A pair of these levers holds up one end of a circuit breaker's toggle until a trigger lets go. From the 16 mm trunnion on which it turns, the toggle's pin, with ends of 12.03, lies 32 above; a 14 mm roller has its centre 85 behind, on a trigger pivoted 89 behind and 20 above; and the shelf's top is 38 below, ending 61 behind. The roller must stop the tail from rising, yet be pushed aside once the trigger is free, and stay aside while the tail rises 32 degrees and returns. There is 9 mm of width between trigger and frame. The pair holds 175 N m, and an estimated 175 x 1100 / 210 = 917 N m in a 100 kA fault; 600 are needed a year.

Everything depends on the step under the roller. The line from roller to trigger pivot leans 11 degrees, so a step flatter than that would lock the roller in. At 24 degrees the toggle's own thrust pushes it aside.

In a fault each roller presses with 917 / 0.085 / cos 24° / 2 = 5.9 kN along a narrow line. I therefore use 16MnCr5, case-hardened on step and flank, with a tough core. The plate is 8 thick, laser-cut and then milled to profile, because the step's angle sets the trigger's load. Inside corners of 3.5 or more suit a 6 mm cutter.

The arm deepens from 22 near the tail to 30 near the hub, which keeps bending below about 300 MPa. A foot on the shelf stops the latch with the step 1.5 below the roller, so the roller is sure to drop in. Below the step the flank has a radius of 85 and runs on behind the shelf, far enough to face the roller through all 32 degrees.

CAD program (CadQuery, mm):

```python
"""Latch plate. From its trunnion. Its foot stands on the shelf and its step under the roller; once tripped, its flank holds the roller aside until it is back."""

from math import cos, radians, sin, tan
import cadquery as cq


def turned(point, angle, about=(0, 0)):
    """The point, swung about another one."""
    u, v, a = point[0] - about[0], point[1] - about[1], radians(angle)
    return about[0] + u * cos(a) - v * sin(a), about[1] + u * sin(a) + v * cos(a)


def plus(a, b):
    return a[0] + b[0], a[1] + b[1]


def less(a, b):
    return a[0] - b[0], a[1] - b[1]


LATCH_PIN = (302, 367)
LATCH_PIVOT = (302, 335)
OUTER_LINK_W, LATCH_PIN_END, TRUNNION_D, LATCH_HUB = 24, 12, 16, 30
LATCH_T = 8
LATCH_R, LATCH_STEP, STEP_SLOPE = 85, 7, 24  # the flank's radius, and the step in it that stands under the trigger's roller
LATCH_PLAY = 1.5  # at rest the step lies so far under the roller, which is then sure to drop in
LATCH_ROLLER_D = 2 * LATCH_STEP
LATCH_BACK = ((-50, 8, 20), (-12, 18, 6), (-12, 32), (12, 32), (15, 0), (0, -15), (-52, -14, 3.5), (-53, -38), (-65.5, -38, 3.5), (-65.5, -44), (-78, -52))


def profile(corners):
    """A flat outline; corners (u, v, radius) are rounded."""
    points = [c[:2] for c in corners]
    sketch = cq.Sketch().polygon([*points, points[0]])
    for u, v, radius in (c for c in corners if len(c) == 3):
        sketch = sketch.reset().vertices(cq.selectors.NearestToPointSelector((u, v, 0))).fillet(radius)
    return sketch.reset()


land, slope = LATCH_STEP - LATCH_R, radians(STEP_SLOPE)
root = (land, LATCH_STEP * tan(slope) - (LATCH_ROLLER_D / 2 + LATCH_PLAY) / cos(slope))
corners = (*LATCH_BACK, plus(root, turned((-3 * LATCH_STEP, 0), STEP_SLOPE)), (*root, 3.5), (land, 2, 1))
pin = less(LATCH_PIN, LATCH_PIVOT)


def disc(center, diameter):
    return cq.Workplane("YZ").center(*center).circle(diameter / 2).extrude(LATCH_T / 2, both=True)


plate = (
    cq.Workplane("YZ")
    .placeSketch(profile(corners))
    .extrude(LATCH_T / 2, both=True)
    .union(disc((0, 0), LATCH_HUB))
    .union(disc(pin, OUTER_LINK_W))
    .cut(disc((0, 0), TRUNNION_D))
    .cut(disc(pin, LATCH_PIN_END))
    .intersect(disc((0, 0), 2 * LATCH_R))
)

result = plate
```
